Design the cover over the electrical bay of a survey boat's starboard hull. The crew should be able to see water or a loose lead inside without opening it.

Datum: middle of the cover; x to port, y aft, in mm.

- It closes a coaming of 176 × 500 on a foam gasket. M4 screws at x = ±77 with y = 0, ±119.5, ±239, and at x = 0 with y = ±239.
- It carries a G1 threaded bushing (33.25 diameter) at (4, 164), an M12 gland at (46, 154), an M12 switch at (-55, 180), an M16 vent at (0, -62) and an M16 charge socket at (-44, -218).
- A lid of 125 × 151 × 4, with 5.5 corner radii and centred at (0, 57), must lie flush in it. A ledge of 138 × 164 under the cover supports the lid.
- Sun, rain and knocks from tools. Ten a year.

A clear cover that gets knocked points to polycarbonate; acrylic is as clear but cracks from screw holes. Plain polycarbonate yellows and turns brittle in the sun, so the sheet must be a grade with a UV-protected face, and that face lies up, both on the router and on the boat. It is a flat 4 mm sheet, routed in one setting, because every feature goes straight through.

The outline matches the coaming, 176 × 500 mm, with 10 mm corners. The opening for the lid is 126 × 152 mm, which leaves 0.5 mm all round and a 6 mm overlap on the ledge for bonding. Sheet and lid are equally thick, so the lid lies flush. Beside the opening 25 mm of sheet remains on each side, enough for gasket and screws.

Screw holes are 4.5 mm, a clearance fit for M4. Fittings get close holes: 12.2 mm for M12, 16.25 mm for M16 and 33.4 mm for the bushing. Their seals then sit centred on the sheet.

The part in FreeCAD (millimetres):

```python
"""Starboard hatch."""

import FreeCAD as App
import Part
from FreeCAD import Vector

SIDES = (-1, 1)  # starboard, port
HATCH_W = 176
HATCH_L = 500
HATCH_T = 4
HATCH_R = 10
HATCH_SCREW_X, HATCH_SCREW_PITCH = 77, 119.5
HATCH_SCREWS = [(s * HATCH_SCREW_X, k * HATCH_SCREW_PITCH) for s in SIDES for k in range(-2, 3)] + [(0, s * 2 * HATCH_SCREW_PITCH) for s in SIDES]
BUSHING_AT, GLAND_AT, SWITCH_AT = (4, 164), (46, 154), (-55, 180)  # from the hatch's middle
CHARGE_AT = (-44, -218)
VENT_AT = (0, -62)
M4_CLEAR = 4.5
M12_CLEAR = 12.2
M16_CLEAR = 16.25
SERVICE_Y = 57
LEDGE_SIZE = (138, 164)
LEDGE_R = 12
LEDGE_LAP = 6
UNION_THREAD = 33.25

HATCH_FITTINGS = [(BUSHING_AT, UNION_THREAD + 0.15), (GLAND_AT, M12_CLEAR), (SWITCH_AT, M12_CLEAR), (VENT_AT, M16_CLEAR), (CHARGE_AT, M16_CLEAR)]


def rounded_box(width, length, height, radius, centre):
    """Box with rounded upright edges, centred in x and y on the middle of its base."""
    box = Part.makeBox(width, length, height, centre - Vector(width / 2, length / 2, 0))
    upright = [e for e in box.Edges if e.BoundBox.ZLength > height / 2]
    return box.makeFillet(radius, upright)


def ledge_opening(inset):
    width, length = [side - 2 * inset for side in LEDGE_SIZE]
    return rounded_box(width, length, HATCH_T + 2, LEDGE_R - inset, Vector(0, SERVICE_Y, -1))


def hole(at, d):
    return Part.makeCylinder(d / 2, HATCH_T + 2, Vector(at[0], at[1], -1))


plate = rounded_box(HATCH_W, HATCH_L, HATCH_T, HATCH_R, Vector(0, 0, 0))
cutters = [hole(at, d) for at, d in HATCH_FITTINGS]
cutters.append(ledge_opening(LEDGE_LAP))
cutters += [hole(at, M4_CLEAR) for at in HATCH_SCREWS]

result = plate.cut(cutters)
Part.show(result)
```
